Cover the drive on the right lower leg of a walking exoskeleton. Datum: the knee axis; x down the leg, y forward, u outward from the knee disc's inner face, in mm.

Four tabs carry the shell, with outer faces at y = ±42 (x = 48) and ±35 (x = 268) and M3 threads at u = 24. The link's top plate is at u = 15. The gear housing is 80 across, up to u = 61. The motor, 72 across, sits at x = 109, its body up to u = 56. A belt guard 38 wide runs from x = -19 to 127 and up to u = 80.5; it may take a push on the shell.

A lock button 18 wide and up to u = 28 works through the front at x = 309. A 5 mm lead with plugs already fitted enters at the rear, x = 4, u = 67. The thigh's shell ends at x = -57, and the knee bends by 100°. Foot parts reach up to x = 405.

It is wiped daily and removed for service. 100 a year.

A curved, open-sided shell about 430 mm long at 100 a year is a poor case for a mould. Printed PA12 gives bosses, windows and a tapering form without tools, and paint seals the surface for wiping.

The wall is 2.5 mm. The crown is at u = 85 over the drive, so its inside clears the belt guard's edges by about 1.4 mm, and a hard push lands on the guard. Below the motor the shell tapers from 92 mm wide to 62, and its crown falls from u = 85 to 52.

At the crown, the top edge is cut back to between 17 and 40 mm above the knee. Its corners then turn within the 57 mm to the thigh's shell. This leaves a finger trap behind the knee. The thigh's shell is 78 mm wide at its end, and the gap from its rear corner to this shell's rear wall shuts under power twice: from about 30 mm with the leg straight to 14 at 25°, so in every step, and then, from 22 at 55°, to 10 at 90° and 2 at 100°; at the knee's stop, 104°, the two would overlap by 1 mm. No cut in this shell cures that: the rear tab at x = 48, which carries it, itself stands only 7 mm from that corner at 100°. So two changes are asked of the thigh's designer, before any leg is made. The thigh's shell must end 24 mm higher, at x = -81. The thigh's link under it, which is 62 mm wide, must end there too, 8 mm higher than now: from x = -73 it would still come within 20 mm of this wall. Together that keeps 25 mm open up to 100°, also over the crown, where the edges of the two shells now close to about 5 mm at 54°. This shell suits the shorter thigh as it is. Until both changes are in, the trap remains and no leg may be run; the table of links in the model still lists the thigh's present ends. The lower end stops at about x = 388, clear of the foot.

Bosses over the four tabs sink the M3 heads and leave 2 mm under them. The button has a window 20 mm wide. The lead lies in an 8 mm notch open to the rim, so the shell lifts off without unplugging it.

The model, in build123d:

```python
"""Shank shell right."""

import functools
import math
from build123d import *

CLEAR = {3: 3.4, 4: 4.5, 5: 5.5, 6: 6.6, 8: 9, 10: 11}
THIGH, SHANK = 385, 490
THIGH_RANGE, SHANK_RANGE = (385, 495), (440, 540)
P_CLIP = (5, 1.2, 10, 9)
SHELL_T = 2.5
DISC_D = 80
FACE_U = 15  # inner face of the drive
WALL_Y = 26.5
LOCK_W = 18
LOCK_HEAD = (12, 28)
BRIDGE = (40, 9)
SHELL_SCREW_U = 24
LINKS = {  # rows of a shell: place, half width, outer face; tabs: place, half width
    "Thigh": dict(length=THIGH, range=THIGH_RANGE, end=312, lock=264, tabs=((48, 42), (213, 38.5)), cuff=(122, 223), cuff_pitch=40, pads=2,
                  rows=((-60, 47, 85), (30, 47, 85), (130, 46, 85), (230, 43, 81), (328, 39, 73))),
    "Shank": dict(length=SHANK, range=SHANK_RANGE, end=378, lock=309, tabs=((48, 42), (268, 35)), cuff=(140,), cuff_pitch=36, pads=1,
                  rows=((-45, 47, 85), (30, 47, 85), (130, 46, 85), (230, 42, 76), (320, 37, 63), (392, 31, 52)))}
SHELL_FULLNESS, SHELL_U = 4, 15.5
LEAD_NOTCH, KNEE_INLET = 8, (4, 67)  # the knee's lead lies in notches that are open to the shells' rims, so that they lift off it
RISE, HANG = (Align.CENTER, Align.CENTER, Align.MIN), (Align.CENTER, Align.CENTER, Align.MAX)
FRONT = (0, -1, 0)  # named for the whole machine; on this part -y is the rear
BOTH, CUT = (-1, 1), Mode.SUBTRACT


def seats(points, way):
    """Places on a face whose z points out of the work: holes are sunk there and screws sit there."""
    return [Plane(p, z_dir=way).location for p in points]


def grid(dx, dy, x=0, y=0):
    return [(x + i * dx / 2, y + j * dy / 2) for i in BOTH for j in BOTH]


def sunk(places, depth):
    return [place * Pos(0, 0, -depth) for place in places]


def holes(places, d, depth):
    with Locations(*places):
        Cylinder(d / 2, depth, align=HANG, mode=CUT)


def outline(points, radius=0):
    """A face through corners (x, y) or (x, y, radius)."""
    if sum(a[0] * b[1] - b[0] * a[1] for a, b in zip(points, points[1:] + points[:1])) < 0:
        points = points[::-1]
    face = Face(Wire.make_polygon([p[:2] for p in points]))
    for p in points:
        if r := p[2] if len(p) > 2 else radius:
            face = face.fillet_2d(r, [face.vertices().sort_by_distance((*p[:2], 0))[0]])
    return face


def oblong(xs, ys, radius=0):
    return outline([(xs[0], ys[0]), (xs[1], ys[0]), (xs[1], ys[1]), (xs[0], ys[1])], radius)


def centred(w, h, radius=0, x=0, y=0):
    return oblong((x - w / 2, x + w / 2), (y - h / 2, y + h / 2), radius)


def slab(face, z0, z1, plane=Plane.XY, mode=Mode.ADD):
    """Extrudes a sketch on that plane from z0 to z1."""
    extrude(plane.offset(z0) * face, amount=z1 - z0, dir=plane.z_dir, mode=mode)


ALONG_Y = Plane.ZX


def slots(spots, length, d, z0, z1, angle=0, plane=Plane.XY):
    with BuildSketch() as sketch:
        with Locations(*spots):
            SlotCenterToCenter(length, d, rotation=angle)
    slab(sketch.sketch, z0, z1, plane, CUT)


def bridge_screws(x=0):
    return grid(LOCK_W + 11, 2 * WALL_Y, x)


def shell_body(rows, wall):
    """A loft through full, open-sided sections; with a wall, the room inside it."""
    def section(x, half, top):
        half, high, base = half - wall, top - wall - SHELL_U, SHELL_U - bool(wall)
        turns = [math.pi * k / 16 for k in range(17)]
        reach = [(abs(math.cos(a)) ** SHELL_FULLNESS + abs(math.sin(a)) ** SHELL_FULLNESS) ** (-1 / SHELL_FULLNESS) for a in turns]
        points = [Vector(x, half * r * math.cos(a), base + (high + bool(wall)) * r * math.sin(a)) for a, r in zip(turns, reach)]
        return Wire([Edge.make_spline(points, [(0, 0, 1), (0, 0, -1)]), Edge.make_line(points[-1], points[0])])

    return Solid.make_loft([section(x - bool(wall) * (k == 0) + bool(wall) * (k == len(rows) - 1), half, top) for k, (x, half, top) in enumerate(rows)])


LEAD_CLIP_X = min(bridge_screws(LINKS["Thigh"]["lock"]))[0]
LEAD_EXIT = (LEAD_CLIP_X + P_CLIP[3], FACE_U + BRIDGE[1] + P_CLIP[1] + P_CLIP[0] / 2)


def lead_notch(x, u):
    """In the rear wall of a right shell, from the rim up to that place."""
    slots([(u / 2, x)], u, LEAD_NOTCH, -DISC_D, 0, 0, ALONG_Y)


@functools.cache
def right_shell(link):
    size, far = LINKS[link], 90
    first, last = size["rows"][0][0] - 5, size["rows"][-1][0] + 5
    with BuildPart() as shell:
        add(shell_body(size["rows"], 0))
        add(shell_body(size["rows"], SHELL_T), mode=CUT)
        if link == "Thigh":
            slab(outline([(first, 55), (-20, 55), (-27, 30, 20), (-57, -18, 22), (-42, -55), (first, -55)]), 0, far, mode=CUT)
            slab(outline([(0, first), (0, 32), (39, 32, 5), (41, -22, 6), (52, -30), (52, first)]), -far, far, ALONG_Y, CUT)  # the drive shows here
            lead_notch(*LEAD_EXIT)
        else:
            slab(outline([(first, 55), (-17, 55), (-22, 20, 30), (-40, -22, 18), (-24, -55), (first, -55)]), 0, far, mode=CUT)
            slab(outline([(0, first), (0, 5), (SHELL_U, 2), (20, -19, 12), (45, -24), (45, first)]), -far, far, ALONG_Y, CUT)
            lead_notch(*KNEE_INLET)
            holes(seats([(KNEE_INLET[0], -far, KNEE_INLET[1])], FRONT), 12, far)
            slab(outline([(0, last), (0, 335), (SHELL_U + 2, 345, 20), (34, 386, 25), (far, 391), (far, last)]), -far, far, ALONG_Y, CUT)
        slab(centred(2 * (LOCK_HEAD[1] + 1), LOCK_W + 2, 2, 0, size["lock"]), 0, far, ALONG_Y, CUT)
        for x, y in size["tabs"]:
            for s in BOTH:
                foot = seats([(x, s * y, SHELL_SCREW_U)], (0, s, 0))
                with Locations(*foot):
                    Cylinder(5.5, 3.5, align=RISE)
                holes(sunk(foot, -9), CLEAR[3], 9)
                holes(sunk(foot, -9), 6.2, 7)
    return shell.part


result = right_shell('Shank')
```
